A small stepper motor turns a tuning capacitor through a three-piece coupling; this is the loose middle piece.

- Each shaft carries a hub 18 mm across with a tongue on its face, 3.95 wide and 2.5 high, right across the hub. The two tongues stand at 90 degrees.
- The hubs' faces are 8 mm apart.
- The shafts may be 1 mm out of line.
- Torque 0.06 N m, at 90 degrees a second, a quarter turn either way.
- The capacitor's shaft can be at 2 kV and the motor's is earthed. Their ends are 10 mm apart, on the axis.
- No lubricant; little backlash, as the motor sets the tuning.
- 160 a year.

The piece has to slide on both tongues and insulate, so it is acetal, which runs dry and machines cleanly. It is parted from 18 mm bar and slotted on both faces.

At 7.5 thick it floats 0.25 off each hub. The slots are 4 wide and 2.5 deep and cross at right angles, so each takes up one direction of the shafts' offset. With 0.05 of play on a length of 18, a slot allows 0.16 degrees either way.

Between the slots 2.5 mm stay solid. There is no centre hole, so acetal closes the straight path from one shaft end to the other.

The torque presses the slot's flanks hardest when the disc lies against one hub and the shafts are 1 mm out of line. The other tongue then bears 2 mm deep over a length of 16.5, with at most 6 × 60 / (2 × 16.5²) = 0.7 MPa, which acetal bears without wearing loose.

CAD program (OpenSCAD, mm):

```openscad
// Coupling disc.

$fn = 96;

COUPLING_D = 18;
COUPLING_L = 24;
HUB_L = 8;
TONGUE_H = 2.5;
TONGUE_SLOT = 4;
DISC_FLOAT = 0.25;
DISC_T = COUPLING_L - 2 * (HUB_L + DISC_FLOAT);
eps = 0.01;

// Runs along x, open at the bottom
module slot(length, width, depth) {
    translate([-length / 2, -width / 2, -eps])
        cube([length, width, depth + eps]);
}

difference() {
    cylinder(d = COUPLING_D, h = DISC_T);

    // each face has a slot, so that the two cross
    slot(2 * COUPLING_D, TONGUE_SLOT, TONGUE_H);
    translate([0, 0, DISC_T])
        mirror([0, 0, 1])
            rotate([0, 0, 90])
                slot(2 * COUPLING_D, TONGUE_SLOT, TONGUE_H);
}
```
